- Holds a removable cover, flush, in the underside of a drone's left wing. A 20 × 26 × 6 mm compass is bonded inside the cover and comes out with it.
- The skin is 0.9 mm ABS, slightly curved, with a 40.6 × 60.6 mm opening, its long side along the chord.
- The cover is 40 × 60 mm and 2.2 mm thick at its edge.
- Four M3 screws hold it, on a 28 × 48 mm rectangle about the opening's centre. They need metal threads: inserts 4 mm long. Screws and inserts must be non-magnetic, for they sit 28 mm from the compass's centre.
- Room from the opening's centre: 37 mm inboard to a rib, 31 mm outboard to the wing tip, 49 mm aft to a spar.
- Loads are small, but the cover is opened for service.
- 150 a year.

The skin is too thin to hold a screw or support a cover, so a frame is bonded behind it. It must follow a curved skin and carry bosses, at 150 a year: sintered PA12 does that without a tool.

The frame measures 49 × 69 mm, which gives a glue land about 4 mm wide round the opening and stays clear of rib, tip and spar. It starts 1.2 mm inside the wing's surface, 0.9 for the skin and 0.3 for glue.

A ledge lies 2.2 mm below the surface, exactly the cover's thickness, so the cover ends flush. The ledge is 2 mm thick. The clear opening inside it is 35 × 55 mm, enough for the compass. Its corners have a 12 mm radius, which brings material out to the screws.

There, four 9 mm bosses reach 7.6 mm deep. Their 4 mm holes take the inserts, which are melted in. The inserts are brass, and the screws must be brass or titanium: a steel screw can become magnetised and falsify the compass's heading.

CAD program (build123d, mm):

```python
"""Compass bay frame left, drawn in its place in the wing.

x runs outboard from the aircraft's middle, y aft from the wing's trailing edge, z up. The opening's centre is at x 1507, y -116, and the cover's side faces down.
"""

import math
from collections import namedtuple
from functools import cache
from build123d import *

Foil = namedtuple("Foil", "x chord taper upper lower skin bond", defaults=[0, 0])  # chord at x and its loss a mm; each side: slope of the rear flank, fullness of the nose; wall and glue line, if hollow
SKIN = 0.9
WING_BOND = 0.3  # under the wing's skins, whose inside is less even
ROOT_X = 142
TIP_X = 1552
ROOT_CHORD = 344
TIP_CHORD = 165
WING_FOIL = Foil(ROOT_X, ROOT_CHORD, (ROOT_CHORD - TIP_CHORD) / (TIP_X - ROOT_X), (0.15, -0.075), (0.068, 0.06), SKIN, WING_BOND)
EDGE, FLANK = 0.6, 0.62  # half thickness of a trailing edge; share of the chord behind which the flanks are flat
COMPASS_AT, COMPASS_BAY = (1507, -116), (40, 60)
COVER = 2.2
COVER_EDGE = 6
BAY_FRAME = 4.2
BAY_BOSS = 7.5


def chord(foil, x):
    return foil.chord - foil.taper * (x - foil.x)


def foil_point(foil, c, t, side, wall=0.0):
    """(y, z) on the upper (1) or lower (-1) side of a section of chord c; t runs from the nose to the trailing edge."""
    slope, nose = foil.upper if side > 0 else foil.lower

    def outside(t):
        u = min(t * t / FLANK, 1)
        rise = math.copysign(math.sqrt(u), t) * (3 - u) / 2
        return Vector(c * (t * t - 1), (slope * (1 - t * t) * c + EDGE) * rise + nose * c * t * (1 - u) ** 4)
    way = (outside(t + 1e-4) - outside(t - 1e-4)).normalized()
    point = outside(t) + Vector(way.Y, -way.X) * wall
    return point.X, side * point.Y


def foil_z(foil, x, y, side, wall=0.0):
    c = chord(foil, x)
    return foil_point(foil, c, math.sqrt(1 + y / c), side, wall)[1]


def foil_wire(foil, c, place, wall=0.0, tail=0.0):
    """The outline of a section, cut off at tail ahead of the trailing edge; place turns (y, z) into a point."""
    end, edges = math.sqrt(1 - tail / c), []
    for side in (1, -1):
        points = [place(*foil_point(foil, c, end * (k / 20) ** 1.2, side, wall)) for k in range(21)]
        edges.append(Edge.make_spline(points, parameters=[(k / 20) ** 1.2 for k in range(21)]))
    return Wire([edges[0], Edge.make_line(edges[0] @ 1, edges[1] @ 1), edges[1]])


@cache
def foil_body(foil, x0, x1, wall=0.0, tail=0.0):
    if wall > 0:
        tail = max(tail, (2 * (wall - EDGE) + 0.3) / (foil.upper[0] + foil.lower[0]))
    return Solid.make_loft([foil_wire(foil, chord(foil, x), lambda y, z: Vector(x, y, z), wall, tail) for x in (x0, x1)], ruled=True)


def rod(d, start, end):
    way = Vector(end) - Vector(start)
    return Solid.make_cylinder(d / 2, way.length, Plane(start, z_dir=way))


def prism(size, radius, z, at=Location()):
    """A rounded rectangle between two heights."""
    with BuildPart() as part:
        with BuildSketch(Plane.XY.offset(z[0])):
            RectangleRounded(*size, radius)
        extrude(amount=z[1] - z[0])
    return at * part.part


def corners(size):
    return [(i * size[0] / 2, j * size[1] / 2) for i in (-1, 1) for j in (-1, 1)]


def point(place, x=0.0, y=0.0, z=0.0):
    return (place * Pos(x, y, z)).position


Bay = namedtuple("Bay", "foil place size")  # an opening in a lower skin
TIP_BAY = Bay(WING_FOIL, Pos(*COMPASS_AT, 0), COMPASS_BAY)


def bay_screws(bay):
    """The heads of a cover's four screws, z pointing out of the skin."""
    places = []
    for at in corners([size - 2 * COVER_EDGE for size in bay.size]):
        x, y, _ = point(bay.place, *at)
        here, outboard, aft = (Vector(x + dx, y + dy, foil_z(bay.foil, x + dx, y + dy, -1)) for dx, dy in ((0, 0), (1, 0), (0, 1)))
        places.append(Plane(here, x_dir=outboard - here, z_dir=(aft - here).cross(outboard - here)).location * Pos(0, 0, -0.1))
    return places


def under_bay(bay, wall):
    """The panel round a bay, less a wall."""
    return foil_body(bay.foil, round(bay.place.position.X) - bay.size[0], round(bay.place.position.X) + bay.size[0], wall)


bay = TIP_BAY
depth = BAY_FRAME

with BuildPart() as frame:
    add(prism([v + 9 for v in bay.size], 5, (-30, 0), bay.place))
    add(under_bay(bay, depth), mode=Mode.SUBTRACT)
    add(prism([v - 5 for v in bay.size], 12, (-31, 1), bay.place), mode=Mode.SUBTRACT)
    for screw in bay_screws(bay):
        add(rod(9, point(screw, z=3), point(screw, z=-BAY_BOSS)))
        add(rod(4, point(screw, z=4), point(screw, z=-BAY_BOSS - depth)), mode=Mode.SUBTRACT)
    add(under_bay(bay, bay.foil.skin + bay.foil.bond), mode=Mode.INTERSECT)
    add(prism([v + 0.6 for v in bay.size], 3.3, (-30, 0), bay.place) - under_bay(bay, COVER), mode=Mode.SUBTRACT)

result = frame.part
```
